Two stainless rods, 10 mm across, pass through the end plates of a raft's drive unit, and something must stop the unit from sliding along them. Each of these stops sits on a rod against the outer face of a plate whose hole is 10.3 mm. A knock on the unit can push one with about 80 N along the rod. It has to be released and reset with a hand tool when the plate is taken back for repairs, anywhere along a smooth rod. Below the rod's axis 26 mm is free, and above it 22 mm. Mud, water and sunlight reach it, and the yearly need is 2000.

A smooth rod offers nothing to hook on, so the stop has to grip by friction. I use a split ring with one M4 pinch screw. At a friction of 0.2, holding 80 N takes a screw pull of only 80 / (2π x 0.2) = 64 N.

At 2000 a year it is moulded, in glass-filled polypropylene, which does not corrode. It must be a UV-stabilised grade, as plain polypropylene turns brittle in sunlight and the ring would crack under its screw. The ring is 17 mm outside and 14 mm long, and its end bears on the plate well beyond the 10.3 mm hole.

The bore is 10.1 mm, so it slides freely when slack. Taking up that play uses 0.3 mm of the slit. The slit is 1 mm wide at its narrowest and then shuts as a stop, so a heavy hand cannot overstrain the ring.

The lug hangs below, 16 mm from the axis. It has a hexagonal pocket on both sides: one keeps the nut from turning, the other takes the screw's head, and the screw can go in from either side.

The model, in CadQuery:

```python
"""Rod collar."""

import math
import cadquery as cq

DRAFT = 1
FINE_DRAFT = 0.6
M4_CLEAR = 4.5
SOCKET_BORE = 10.1
SOCKET_D = 17
COLLAR_L = 14
LUG_W, LUG_T, LUG_DROP = 12, 15, 10
LUG_GRIP = 9
NUT_POCKET = 7.2
SLIT_W = 1


def tan(degrees):
    return math.tan(math.radians(degrees))


def pinch_sleeve(x0, x1, screw_x):
    """A sleeve round the rod from x0 to x1, with the lug for its pinch screw underneath. The nut lies in either of two pockets."""
    w, r = LUG_W / 2, LUG_W / 2 - 0.5
    ear = (
        cq.Workplane("XZ", origin=(screw_x, 0, -LUG_DROP))
        .moveTo(-w, LUG_DROP - 3)
        .lineTo(-w, r - w)
        .tangentArcPoint((r - w, -w), relative=False)
        .lineTo(w - r, -w)
        .tangentArcPoint((w, r - w), relative=False)
        .lineTo(w, LUG_DROP - 3)
        .close()
        .extrude(LUG_T / 2, taper=2 * DRAFT)
        .mirror("XZ", union=True)
    )
    pockets = (
        cq.Workplane("XZ", origin=(screw_x, -LUG_GRIP / 2, -LUG_DROP))
        .polygon(6, 2 * NUT_POCKET / math.sqrt(3))
        .extrude(LUG_T - LUG_GRIP / 2)
        .mirror("XZ", union=True)
    )
    screw = (
        cq.Workplane("XZ", origin=(screw_x, 0, -LUG_DROP))
        .circle(M4_CLEAR / 2)
        .extrude(LUG_GRIP, both=True)
    )
    return (
        cq.Workplane("YZ", origin=(x0, 0, 0))
        .circle(SOCKET_D / 2)
        .extrude(x1 - x0)
        .union(ear)
        .cut(pockets)
        .cut(screw)
    )


def rod_seat(floor, mouth, slit):
    """The bore for the rod from x = floor to its mouth, and the slit under it."""
    r, gape = SOCKET_BORE / 2, SLIT_W / 2 + slit * tan(FINE_DRAFT)
    bore = (
        cq.Workplane("XY")
        .polyline([(floor, 0), (floor, r), (mouth - 0.6, r), (mouth, r + 0.6), (mouth, 0)])
        .close()
        .revolve(360, (0, 0, 0), (1, 0, 0))
    )
    slot = (
        cq.Workplane("XY")
        .polyline([(mouth, -gape), (mouth, gape), (mouth - slit, SLIT_W / 2), (mouth - slit, -SLIT_W / 2)])
        .close()
        .extrude(-(LUG_DROP + LUG_W))
    )
    return bore.union(slot)


collar = pinch_sleeve(0, COLLAR_L, COLLAR_L / 2).cut(rod_seat(0, COLLAR_L, COLLAR_L))

result = collar
```
